In an outrunner motor this ring carries the magnets and closes their magnetic circuit. It hangs from an aluminium cap that spins at up to 2,450 rpm and passes on 25 N m. Measured down from the cap's shoulder, the cap's spigot is 130.96 mm across and 11 mm long, with eight radial M3 threads at 5.5 mm. A ring of 42 magnets, 128.94 mm across outside and 123.6 mm inside, lies between 18 and 42 mm; its field is about 1 T. The fixed base begins at 51.5 mm and must not be touched. The cap's rim is 137 mm across, and the ring should not stand out beyond it. Cooling air with damp and dust passes through. 8,000 a year are wanted.

The ring must conduct flux, so it is steel; plain S235 does this well and turns easily from tube.

Behind the magnets, half a pole's flux runs round through the wall. A pole is π × 123.6 / 42 = 9.2 mm wide, so half of it at 1 T, squeezed into 3 mm, gives about 1.5 T. A 2 mm wall would need 2.3 T, beyond saturation. Higher up there is no such flux, so from 16 mm below the shoulder to the top the wall is 2 mm, which saves weight.

That step also gives two bores in one setting: 131 mm on the spigot, with 0.04 mm of play, and 129 mm round the magnets, with room for a thin bond line. The outside is 135 mm. The ring is 50 mm high and ends 1.5 mm above the base. Eight 3.4 mm holes take the screws, each with about 48 N from the torque. Paint keeps rust off the outside and the ends. Both bores are masked: a coat of 0.05 mm would narrow them by 0.1 mm, and neither the spigot nor the magnets would go in. Once the magnets are glued in, the steel left bare above and below them is brushed with varnish. The top 11 mm, where the spigot sits, is brushed last, and the cap goes in while it is wet: the surplus squeezes out, and the rest keeps damp from between steel and aluminium.

The part in CadQuery (millimetres):

```python
"""Rotor yoke. The steel ring that closes the magnets' flux. The cap's shoulder is at z = 112, and z points up."""

import cadquery as cq

CLEAR = {3: 3.4, 4: 4.5, 5: 5.5}
BELL_D = 135
YOKE_WALL = 2
YOKE_Z = (62, 112)
BACK_IRON = 3
BACK_IRON_Z = 96
YOKE_SCREWS = 8
YOKE_SCREW_Z = 106.5

YOKE_BORE = [(BELL_D / 2 - wall, z) for wall, z in ((YOKE_WALL, YOKE_Z[1]), (YOKE_WALL, BACK_IRON_Z), (BACK_IRON, BACK_IRON_Z), (BACK_IRON, YOKE_Z[0]))]

r = BELL_D / 2
yoke = (
    cq.Workplane("XZ")
    .polyline([*YOKE_BORE, (r, YOKE_Z[0]), (r, YOKE_Z[1])])
    .close()
    .revolve(360, (0, 0, 0), (0, 1, 0))
)

# The screw holes run outward from the axis through the wall
drill = cq.Workplane("YZ", origin=(0, 0, YOKE_SCREW_Z)).circle(CLEAR[3] / 2).extrude(r + 2)
for k in range(YOKE_SCREWS):
    yoke = yoke.cut(drill.rotate((0, 0, 0), (0, 0, 1), k * 360 / YOKE_SCREWS))

result = yoke
```
